- Guides the upper half of a spring strut in a wheelchair's front suspension. The spring round it carries the load.
- Datum: the lower eye's centre, along the strut, with the strut fully extended.
- Lower half: a reamed 8 mm bore, open at 68 mm, with its floor at 19 mm.
- Upper half: a spring plate whose underside is at 93 mm, and above it the base of a fork, 5 mm together, with 5.3 mm holes on the axis. Both must be held to the rod.
- A rubber buffer with an 8 mm bore, 10.3 mm high, sits under the plate. It meets the lower half when the strut has shortened by 14.7 mm, and is squeezed from there on.
- The strut shortens by up to 14.7 mm many times a minute on rough ground, and by more on a hard bump, with mud about.
- 6,000 a year.

The rod only keeps the two halves in line, so wear and rust decide, not strength. It is C45 bright bar, faced and tapped, then ground and hard-chromed, because grit will reach the sliding surface.

At 7.94 mm it runs in the 8 mm bore with 0.06 mm of play. It is 52 mm long, from 41 to 93 mm. Extended, 27 mm of it is still in the bore, over three diameters, so it doesn't cock. When the buffer meets the lower half, the rod's end is 7.3 mm above the bore's floor.

A hard bump can squeeze the buffer by half, 5.2 mm, which leaves 2.1 mm below the rod. A rod 3 mm longer would have only 4.3 mm to go when the buffer touches, and would strike the floor nearly 1 mm before the buffer is squeezed by half.

The top is flat, and an M5 thread 12 mm deep takes one screw through fork and plate. The 8 mm rod leaves 1.5 mm of steel round that thread. The lower end is chamfered to find the bore.

The part in CadQuery (millimetres):

```python
"""Strut rod."""

import cadquery as cq

PITCH = {3: 0.5, 4: 0.7, 5: 0.8, 6: 1, 8: 1.25, 10: 1.5}

STRUT_ROD_D = 8
COIL = dict(wire=5, outer=32, active_coils=5, free_length=61, fitted_length=58)  # 63 N/mm
COLLAR_SEAT = 35
SPRING_SEAT = COLLAR_SEAT + COIL["fitted_length"]
STRUT_ROD = [(0, 41), (3.4, 41), (STRUT_ROD_D / 2 - 0.03, 41.6), (STRUT_ROD_D / 2 - 0.03, SPRING_SEAT), (0, SPRING_SEAT)]  # clear of the bore's floor with the buffer squeezed by half

TAP_D = 5
TAP_DEPTH = 12


def turned(profile):
    """A solid of revolution about z, from its half section (radius, z)."""
    return cq.Workplane("XZ").polyline(profile).close().revolve(360, (0, 0), (0, 1))


def tapped(d, top, full):
    """A blind tapped hole, down from top: the thread, then its drill with a conical end."""
    drill_d = round(d - PITCH[d] + 0.01, 1)
    deep = full + 3 * PITCH[d]
    return turned([
        (0, top + 0.01),
        (d / 2, top + 0.01),
        (d / 2, top - full),
        (drill_d / 2, top - full),
        (drill_d / 2, top - deep),
        (0, top - deep - 0.3 * drill_d),
    ])


blank = turned(STRUT_ROD)

result = blank.cut(tapped(TAP_D, SPRING_SEAT, TAP_DEPTH))
```
